Please design the handle of a school compass, which also houses its hinge. Origin on the pivot axis; y runs up the handle, z along the pivot.

The hinge arrives assembled, from −y. Two legs and a plate fill z = ±2.4; the legs swing 60° each way and sweep a 7 mm radius. In front lie a washer 8.2 wide and a disc spring, up to z = 3.38. Behind lies an 8 mm flange with flats at x = ±3, down to z = −3.5.

An M2.5 screw clamps only the metal hinge; its 4.5 mm head spans z = 3.38 to 5.08, its tip is at −4.62.

Two things need guiding. The washer's tab is 3.7 wide and ends at y = 10. The 0.8 mm plate's tongue, 3.8 narrowing to 3.6 wide, slides 4.4 mm; its tip ends between y = 13.3 and 17.7, and it pushes sideways with up to 45 N. With the plate at its highest, its shoulders widen from the tongue at about y = 8 to 9.6 mm at y = 4.

Fingertips twirl the handle. Thickness limit 13 mm; 500,000 a year.

The hinge carries its own clamp load in metal, so the head only has to locate, guide and be gripped. ABS, injection moulded, is enough, and it takes its colour in the mould.

The halves part at z = 0. One blade core, pulled towards −y, forms the fork, both channels and the guide. The fork is 4.9 mm wide for the 4.8 mm stack, and ramps open it to 7.1 mm towards the noses, so the hinge leads itself in. The front channel is 8.3 mm wide and the rear one 6.1 mm, which keys the flange's flats. Their closed ends stop the stack with the screw holes in line.

The guide narrows to 3.7 mm at y = 18, which leaves the tongue's tip 0.1 to 0.2 mm of side play. It also cores out the grip. The fork's root slopes back at 30° and clears the 7 mm sweep.

The screw's head sits in a 4.6 mm pocket and its tip in a 2.6 mm hole, so both cheeks are pinned. Three stepped tiers give the fingers edges.

The part in CadQuery (millimetres):

```python
"""Head."""

from math import radians, tan
import cadquery as cq

PLAY, FIT = 0.2, 0.1  # clearance where pieces pass, and where they guide each other
DRAFT, CORE_DRAFT, GUIDE_DRAFT = 2, 1, 0.5
EYE_T = 2
PLATE_T = 0.8
STACK = 2 * EYE_T + PLATE_T
SCREW_HEAD_D = 4.5
SCREW_HEAD_H = 1.7
SCREW_D = 2.5
WASHER_D = 8.2
FLANGE_D = 8
FLANGE_AF = 6
EDGE_R = 0.4
HEAD_T, POCKET_D = 10.6, 5.2  # over the cheeks; the mouth of the screw's pocket
ROOT_Y, ROOT_SLOPE = 8.5, 30  # the root of the fork
FLARE_X, FLARE_Y = 3, 12  # the guide's mouth flares to clear the plate's shoulders: its half width, and where its flanks would meet
MOUTH = 7.1  # the gap between the noses
RAMP_Y = (-2.5, -5)  # ramps lead the eyes in between the rails beside each cheek's channel
CHEEK = (5.3, -12, -4, 16)
GRIP_TIERS = [(4.3, -5, 3, 19.5, 3), (4.4, -5, 3, 22.5, 2.2), (4.5, -5, 3, 25.5, 1.3)]
NOSE_FALL, BROW_FALL, DOME_R, TIER_EDGE_R = 0.8, 1.5, 18, 0.5  # the cheek's dome: its fall to both ends, its radius across
TONGUE_TIP = 3.6
GUIDE = [(0, MOUTH), (10.5, 6.6), (15, 2.4), (18, 1.4)]  # y, height: guides tongue and tab, and cores out the grip


def slope(height, angle=DRAFT):
    return height * tan(radians(angle))


def tier(half_width, nose, waist, tip, height):
    egg = cq.Workplane()
    for z in (0, height):
        x = half_width - slope(z)
        egg = (
            egg.copyWorkplane(cq.Workplane("XY", origin=(0, 0, z)))
            .moveTo(x, waist)
            .ellipseArc(x, tip - waist - slope(z), 0, 180)
            .ellipseArc(x, waist - nose - slope(z), 180, 360)
            .wire()
        )
    return egg.loft().edges(">Z").fillet(TIER_EDGE_R)


def fork_core(reach=20):
    """The fork with its wide mouth, a channel in each cheek for the hinge to slide in, and the guide behind its root."""
    side = CHEEK[0] + 2
    side_y, mouth_y = ROOT_Y - slope(side, ROOT_SLOPE), ROOT_Y - slope(FLARE_X, ROOT_SLOPE)
    core = (
        cq.Workplane()
        .polyline([(0, FLARE_Y), (-FLARE_X, mouth_y), (-side, side_y), (-side, RAMP_Y[0]),
                   (side, RAMP_Y[0]), (side, side_y), (FLARE_X, mouth_y)])
        .close()
        .extrude((STACK + FIT) / 2, both=True)
        .faces("|Z").edges()
        .filter(lambda e: e.Center().y > side_y)
        .fillet(EDGE_R)
    )
    ramp = [(RAMP_Y[0], (STACK + FIT) / 2), (RAMP_Y[1], MOUTH / 2),
            (-reach, (MOUTH + slope(reach + RAMP_Y[1], CORE_DRAFT)) / 2)]
    mouth = (
        cq.Workplane("YZ")
        .polyline(ramp + [(y, -z) for y, z in reversed(ramp)])
        .close()
        .extrude(side, both=True)
    )
    washer_channel = (
        cq.Workplane()
        .center(0, RAMP_Y[1])
        .slot2D(2 * (PLAY - RAMP_Y[1]) + WASHER_D + FIT, WASHER_D + FIT, 90)
        .extrude(MOUTH / 2)
    )
    flange_channel = (
        cq.Workplane()
        .center(0, RAMP_Y[1])
        .slot2D(-2 * RAMP_Y[1] + FLANGE_D + PLAY, FLANGE_D + PLAY, 90)
        .extrude(-MOUTH / 2)
        .intersect(cq.Workplane().box(FLANGE_AF + FIT, 2 * reach, 2 * reach))
    )
    sections = [
        cq.Sketch()
        .rect(TONGUE_TIP + FIT + 2 * slope(GUIDE[-1][0] - y, GUIDE_DRAFT), height)
        .vertices()
        .fillet(EDGE_R)
        .moved(cq.Location(cq.Vector(0, 0, -y)))
        for y, height in GUIDE
    ]
    guide = cq.Workplane("XZ").placeSketch(*sections).loft(ruled=True)
    return core.union(mouth).union(washer_channel).union(flange_channel).union(guide)


nose, tip = CHEEK[1] - 1, CHEEK[3] + 1
dome = (
    cq.Workplane("XY", origin=(0, 0, HEAD_T / 2 - DOME_R))
    .moveTo(0, nose)
    .lineTo(DOME_R - NOSE_FALL, nose)
    .threePointArc((DOME_R, (nose + tip) / 2), (DOME_R - BROW_FALL, tip))
    .lineTo(0, tip)
    .close()
    .revolve(180, (0, 0, 0), (0, -1, 0))
)
head = tier(*CHEEK, HEAD_T).intersect(dome).faces(">Z").edges().fillet(TIER_EDGE_R)
for sizes in GRIP_TIERS:
    head = head.union(tier(*sizes))
head = (
    head.mirror("XY", union=True)
    .cut(fork_core())
    .cut(cq.Workplane().circle((SCREW_HEAD_D + FIT) / 2).extrude(HEAD_T))
    .cut(cq.Workplane().circle((SCREW_D + FIT) / 2).extrude(-HEAD_T))
    .cut(cq.Solid.makeCone(SCREW_HEAD_D / 2, POCKET_D / 2, SCREW_HEAD_H / 2,
                           cq.Vector(0, 0, HEAD_T / 2 + FIT - SCREW_HEAD_H / 2)))
)

result = head
```
